A foot parks a cart by treading this lever, and a toe 45 mm high frees it from beneath. Datum: its 4 mm hinge rivet, 79 mm above the floor, between arms 34.8 mm apart on a rocker. The rocker pivots 27 mm ahead and 1 mm above, along and square to a line that falls 10° rearward; it must be forced down by 11°. Above is a fixed cam in an opening 20 mm wide: a ramp at 38° to that line, ending in a bar of 3 mm radius, centred 1.5 mm ahead and 13 mm above the hinge. The lever must pass under the bar and stay there. It then rests on the rocker's two heels, 11.5 to 13.5 mm behind the hinge and 5.8 mm above it, along and square to the trodden lever, and 37.8 mm over their outsides, after turning 33° on the rocker. It may reach 60 mm behind the hinge. Treads reach 200 N, 10,000 times; 200,000 a year.

The nose slides under load while the rest bends, so I want a hard skin on a tough core: 2.5 mm S355, formed in a progressive die, hinge holes drilled in line, carbonitrided and zinc plated, then baked at once at about 200 °C, or hydrogen from the plating could crack the hard skin.

The nose is the sheet's front end, curled to a 4.5 mm outer radius and 13 mm wide, so it slides smoothly down the ramp and under the bar. Two cheeks carry the hinge, 34.4 mm over, with 0.2 mm of play each side. Behind them, wings reach out over the heels and stop the lever.

The narrowest section between cheeks and wings is 22.2 mm. With 200 N at the pad's tip, 27 mm past the stop, it bends at no more than 200 × 27 / (22.2 × 2.5² / 6) = 234 MPa, before any local rise at the relief. The relief is therefore wide and shallow, with a 4.8 mm radius at the wing.

The pad is 40 mm wide and turned up. It ends 45 mm from the hinge, and locked it is about 50 mm above the floor.

CAD program (CadQuery, mm):

```python
"""Pedal."""

from math import cos, copysign, radians, sin, sqrt, tan
import cadquery as cq

FORK_T = 2
FORK_W = 45
PIVOT_D = 4
HOLE_PLAY = 0.2
ROCKER_T = 1.5
ROCKER_R = 2.25
SIDE_PLAY = 0.2  # on each side: of the pedal between the rocker's arms, and of the rocker inside the fork that carries it
JOGGLE_RUN = [0.2, (ROCKER_R, -28), ROCKER_T, (ROCKER_R, 28), 20]  # the arms step in, to leave room for the pedal rivet's ends
EAR_R = 4
PEDAL_T, PEDAL_R = 2.5, 2
PEDAL_TOP = 8.3
NOSE_W, NOSE_RUN = 13, [0.3, (PEDAL_R, -44), 3.4, (PEDAL_R, 97), 4.6]
CHEEK_TO, WING = 5, (11.5, 13.5, 16.5)  # the wings: where they begin, how far they land on the rocker's heels, and where they end
RELIEF_DEPTH, RELIEF_R = 1.6, (1.5, 4.8)  # the foot's load passes round this relief, from cheek to wing
PAD_W, PAD_R, NECK_W, NECK_TO = 40, 2.5, 26.5, 21
NECK_RUN = [0.5, (3, 40), 0.5]
PAD_RUN = [3, (40, -11), 8]
INNER_W = FORK_W - 2 * FORK_T
ROCKER_W = INNER_W - 2 * SIDE_PLAY
JOGGLE_ANGLE = radians(JOGGLE_RUN[3][1])
HINGE_W = ROCKER_W - 2 * ((2 * ROCKER_R + ROCKER_T) * (1 - cos(JOGGLE_ANGLE)) + JOGGLE_RUN[2] * sin(JOGGLE_ANGLE))
PEDAL_W = HINGE_W - 2 * (ROCKER_T + SIDE_PLAY)
PEDAL_FLAT = PEDAL_W - 2 * (PEDAL_T + PEDAL_R)


def bent(x, z, heading, run, t):
    """Middle line of a bent strip, from a run of straights and bends: (x, z, heading) at the ends of each and halfway round the bends."""
    line = [(x, z, heading)]
    x, z = x + run[0] * cos(heading), z + run[0] * sin(heading)
    line.append((x, z, heading))
    for (radius, angle), length in zip(run[1::2], run[2::2]):
        r = copysign(radius + t / 2, angle)
        for _ in range(2):
            turned = heading + radians(angle) / 2
            x, z = x + r * (sin(turned) - sin(heading)), z + r * (cos(heading) - cos(turned))
            heading = turned
            line.append((x, z, heading))
        x, z = x + length * cos(heading), z + length * sin(heading)
        line.append((x, z, heading))
    return line


def rounded(plane, corners):
    """A closed outline on a workplane from corners (x, y, radius), the first of them sharp."""
    outline = plane.moveTo(*corners[0][:2])
    for before, corner, after in zip(corners, corners[1:], corners[2:] + corners[:1]):
        x, y, r = corner
        if not r:
            outline = outline.lineTo(x, y)
            continue
        point = cq.Vector(x, y)
        u = (cq.Vector(*before[:2]) - point).normalized()
        v = (cq.Vector(*after[:2]) - point).normalized()
        half = u.getAngle(v) / 2
        start, end = point + u * (r / tan(half)), point + v * (r / tan(half))
        middle = point + (u + v).normalized() * (r / sin(half) - r)
        outline = outline.lineTo(start.x, start.y).threePointArc((middle.x, middle.y), (end.x, end.y))
    return outline.close()


def symmetric(plane, half):
    return rounded(plane, [(x, -y, r) for x, y, r in half] + half[::-1])


def strip(line, width, t, first_r, last_r):
    """A bent strip with the corners at its two ends rounded."""
    upper, lower = [[(x - d * sin(h), z + d * cos(h)) for x, z, h in line] for d in (t / 2, -t / 2)]
    outline = cq.Workplane("XZ").moveTo(*lower[0])
    for side in (upper, lower[::-1]):
        outline = outline.lineTo(*side[0]).lineTo(*side[1])
        for i in range(2, len(side), 3):
            outline = outline.threePointArc(side[i], side[i + 1]).lineTo(*side[i + 2])
    part = outline.close().extrude(width / 2, both=True)
    for (x, z, _), radius in ((line[0], first_r), (line[-1], last_r)):
        if radius:
            corners = cq.selectors.NearestToPointSelector((x, width / 2, z)) + cq.selectors.NearestToPointSelector((x, -width / 2, z))
            part = part.edges(corners).fillet(radius)
    return part


def flange(width, top, t, r):
    """One bend of a channel that opens downward, along the cheek."""
    y, z = width / 2 - t - r, top - t - r
    outer, inner = (r + t) / sqrt(2), r / sqrt(2)
    return (
        cq.Workplane("YZ", origin=(-EAR_R, 0, 0))
        .moveTo(y, top)
        .threePointArc((y + outer, z + outer), (width / 2, z))
        .lineTo(width / 2 - t, z)
        .threePointArc((y + inner, z + inner), (y, top - t))
        .close()
        .extrude(EAR_R + CHEEK_TO)
    )


def pedal_cheek(offset):
    """A side flange, which carries the hinge."""
    top = PEDAL_TOP - PEDAL_T - PEDAL_R
    corners = [(-EAR_R, top, 0), (-EAR_R, -EAR_R, EAR_R), (CHEEK_TO, -EAR_R, EAR_R), (CHEEK_TO, top, 0)]
    return (
        rounded(cq.Workplane("XZ").workplane(offset=offset), corners)
        .moveTo(0, 0)
        .circle((PIVOT_D + HOLE_PLAY) / 2)
        .extrude(PEDAL_T)
    )


def pedal_web():
    """The flat web, with reliefs beside the nose and behind the cheeks, and the two wings."""
    nose, side, wing, r = NOSE_W / 2, PEDAL_FLAT / 2, HINGE_W / 2 - SIDE_PLAY, 0.45 * PEDAL_T
    relief = [(x, side - RELIEF_DEPTH, radius) for x, radius in zip((CHEEK_TO, WING[0]), RELIEF_R)]
    half = [(0, nose, 0), (PEDAL_T / 2, nose, r), (PEDAL_T / 2, nose + PEDAL_T, r), (-EAR_R, nose + PEDAL_T, r), (-EAR_R, side, 0), (CHEEK_TO, side, 0),
            *relief, (WING[0], wing, r), (WING[2], wing, PEDAL_R), (NECK_TO - 2, NECK_W / 2, 3), (NECK_TO, NECK_W / 2, 0)]
    return symmetric(cq.Workplane("XY").workplane(offset=PEDAL_TOP - PEDAL_T), half).extrude(PEDAL_T)


def pedal_lines():
    """Middle lines of the neck, the pad and the nose."""
    middle = PEDAL_TOP - PEDAL_T / 2
    neck = bent(NECK_TO, middle, 0, NECK_RUN, PEDAL_T)
    return neck, bent(*neck[-1], PAD_RUN, PEDAL_T), bent(0, middle, radians(180), NOSE_RUN, PEDAL_T)


neck, pad, nose = pedal_lines()
bend = flange(PEDAL_W, PEDAL_TOP, PEDAL_T, PEDAL_R)
result = (
    pedal_web()
    .union(strip(neck, NECK_W, PEDAL_T, 0, 0))
    .union(strip(pad, PAD_W, PEDAL_T, PAD_R, PAD_R))
    .union(strip(nose, NOSE_W, PEDAL_T, 0, PEDAL_R))
    .union(bend)
    .union(bend.mirror("XZ"))
    .union(pedal_cheek(-PEDAL_W / 2))
    .union(pedal_cheek(PEDAL_W / 2 - PEDAL_T))
)
```
